A robot arm's elbow gearmotor hangs on one upright side wall of its turntable box. Design that wall. x counts from the waist axis (rear positive), h from the turntable.

- Gearmotor, outside: axis at x -114, h 54; flange 57 mm square, pilot 40 x 3 mm, four M5 screws on a 47.14 mm square. It weighs 1.85 kg and can stall at 36 N m.
- The gearmotor's face is 10 mm outside the moving arm's plate. Round the gearmotor's axis, a 40 mm bearing flange stands 1.5 mm out of that plate. A 7.6 mm screw head on the arm stands out 2.2 mm and starts its upward sweep at x -36, h 79.
- Turntable: M4 screws from below at x -135, -92, -25, 20 and 68; 4 mm dowels at x -70 and 52.
- Lid at h 101, from x -28 back, with M3 screws at x -16.5 and 74.5. Rear panel at x 80.5, with M3 screws at h 18 and 87.
- A 6.5 mm motor lead passes at the foot, at x -114.
- Spare holes: M4 at x 45, h 21 and 40; 6 mm at x 72, h 56.
- 300 a year, indoors.

Stalled, the gearmotor loads each M5 screw with 36 / (4 x 0.0333) = 270 N. That is little, so the edges set the thickness. M4 threads and 4 mm dowels in the lower edge want about 2 mm of metal on each side, which gives 8 mm. The wall then stands 2 mm clear of the arm's plate and 0.5 mm clear of its bearing flange.

I mill it from 6061 plate: pilot bore and outline from one side, the M5 threads from the other, then the edges. The front part is 86 mm high and begins at x -145.5, which leaves about 3 mm round the gearmotor's flange. The rear part rises to 101 mm to carry the lid.

The arm's screw head would touch the wall by 0.2 mm near upright. A notch from x -44.5 to -32, down to h 71, lets it pass. A second notch at the foot, 16 x 7.5 mm, passes the lead without threading its plug through a hole. Inner corners have a 3.5 mm radius for the cutter.

CAD program (CadQuery, mm):

```python
"""Right cheek, the side wall, lying flat: x counts from the waist axis, y is h, and z = 0 is the gearmotor's side."""

import cadquery as cq

SHOULDER_X, SHOULDER_H = -114, 54
CORE = {3: 2.5, 4: 3.3, 5: 4.2, 6: 5, 8: 6.8}
DRILL_RUNOUT = 2.5  # core hole beyond a blind thread
LEAD = 0.4  # lead-in chamfers
EDGE = 0.5  # chamfer round both faces
SLIP = 0.02
DOWEL_D = 4
DOWEL_DEPTH = 8
CHEEK_T = 8
CHEEK_FRONT, CHEEK_REAR, CHEEK_LOW, CHEEK_HIGH, CHEEK_R = -145.5, 80.5, 86, 101, 8
NOTCH_FRONT, NOTCH_REAR, NOTCH_FLOOR, NOTCH_R = -44.5, -32, 71, 3.5
CABLE_NOTCH_W, CABLE_NOTCH_H = 16, 7.5
CHEEK_BOLTS_X, CHEEK_DOWELS_X = (-135, -92, -25, 20, 68), (-70, 52)
RIGHT_CHEEK_HOLES = [(45, 21), (45, 40)]  # M4
RIGHT_CHEEK_PORT, RIGHT_CHEEK_PORT_D = (72, 56), 6
LID_BOLTS_X = (-16.5, 74.5)
PANEL_BOLTS_H = (18, 87)
NEMA_PITCH = 47.14
PILOT_D = 40


def blind_threads(points, d, depth):
    """Tapped holes down from points on a workplane, with the core holes beyond them."""
    threads = points.circle(d / 2).extrude(-depth)
    cores = points.circle(CORE[d] / 2).extrude(-depth - DRILL_RUNOUT)
    return threads.union(cores)


EDGE_THREAD, COVER_THREAD = 10, 7


def cheek():
    """Carries the elbow's gearmotor and is one side of the box. The notch on top clears a standoff's screw, the one below passes the motor lead."""
    r, a, b = NOTCH_R, SHOULDER_X - CABLE_NOTCH_W / 2, SHOULDER_X + CABLE_NOTCH_W / 2
    mid = CHEEK_T / 2
    plate = (
        cq.Workplane("XY")
        .moveTo(CHEEK_FRONT, 0)
        .lineTo(a, 0)
        .lineTo(a, CABLE_NOTCH_H - r)
        .tangentArcPoint((a + r, CABLE_NOTCH_H), relative=False)
        .lineTo(b - r, CABLE_NOTCH_H)
        .tangentArcPoint((b, CABLE_NOTCH_H - r), relative=False)
        .lineTo(b, 0)
        .lineTo(CHEEK_REAR, 0)
        .lineTo(CHEEK_REAR, CHEEK_HIGH)
        .lineTo(NOTCH_REAR + r, CHEEK_HIGH)
        .tangentArcPoint((NOTCH_REAR, CHEEK_HIGH - r), relative=False)
        .lineTo(NOTCH_REAR, NOTCH_FLOOR + r)
        .tangentArcPoint((NOTCH_REAR - r, NOTCH_FLOOR), relative=False)
        .lineTo(NOTCH_FRONT + r, NOTCH_FLOOR)
        .tangentArcPoint((NOTCH_FRONT, NOTCH_FLOOR + r), relative=False)
        .lineTo(NOTCH_FRONT, CHEEK_LOW - CHEEK_R)
        .tangentArcPoint((NOTCH_FRONT - CHEEK_R, CHEEK_LOW), relative=False)
        .lineTo(CHEEK_FRONT + CHEEK_R, CHEEK_LOW)
        .tangentArcPoint((CHEEK_FRONT, CHEEK_LOW - CHEEK_R), relative=False)
        .close()
        .extrude(CHEEK_T)
        .faces("|Z")
        .edges()
        .chamfer(EDGE)
    )
    # Face of the 57 mm reducer: pilot 40, four M5 on 47.14
    plate = (
        plate.faces(">Z")
        .workplane(origin=(SHOULDER_X, SHOULDER_H, CHEEK_T))
        .hole(PILOT_D)
        .edges(cq.selectors.RadiusNthSelector(-1))
        .chamfer(LEAD)
        .rarray(NEMA_PITCH, NEMA_PITCH, 2, 2)
        .hole(5)
    )
    top = cq.Workplane("ZX", origin=(0, CHEEK_HIGH, 0)).pushPoints([(mid, x) for x in LID_BOLTS_X])
    rear = cq.Workplane("YZ", origin=(CHEEK_REAR, 0, 0)).pushPoints([(h, mid) for h in PANEL_BOLTS_H])
    plate = plate.cut(blind_threads(top, 3, COVER_THREAD)).cut(blind_threads(rear, 3, COVER_THREAD))
    # Screws and dowels in the lower edge
    bottom = cq.Workplane("XZ").pushPoints([(x, mid) for x in CHEEK_BOLTS_X])
    return (
        plate.cut(blind_threads(bottom, 4, EDGE_THREAD))
        .copyWorkplane(cq.Workplane("XZ"))
        .pushPoints([(x, mid) for x in CHEEK_DOWELS_X])
        .cskHole(DOWEL_D + SLIP, DOWEL_D + SLIP + 2 * LEAD, 90, depth=DOWEL_DEPTH)
    )


result = (
    cheek()
    .faces(">Z")
    .workplane(origin=(0, 0, CHEEK_T))
    .pushPoints(RIGHT_CHEEK_HOLES)
    .hole(4)
    .pushPoints([RIGHT_CHEEK_PORT])
    .hole(RIGHT_CHEEK_PORT_D)
)
```
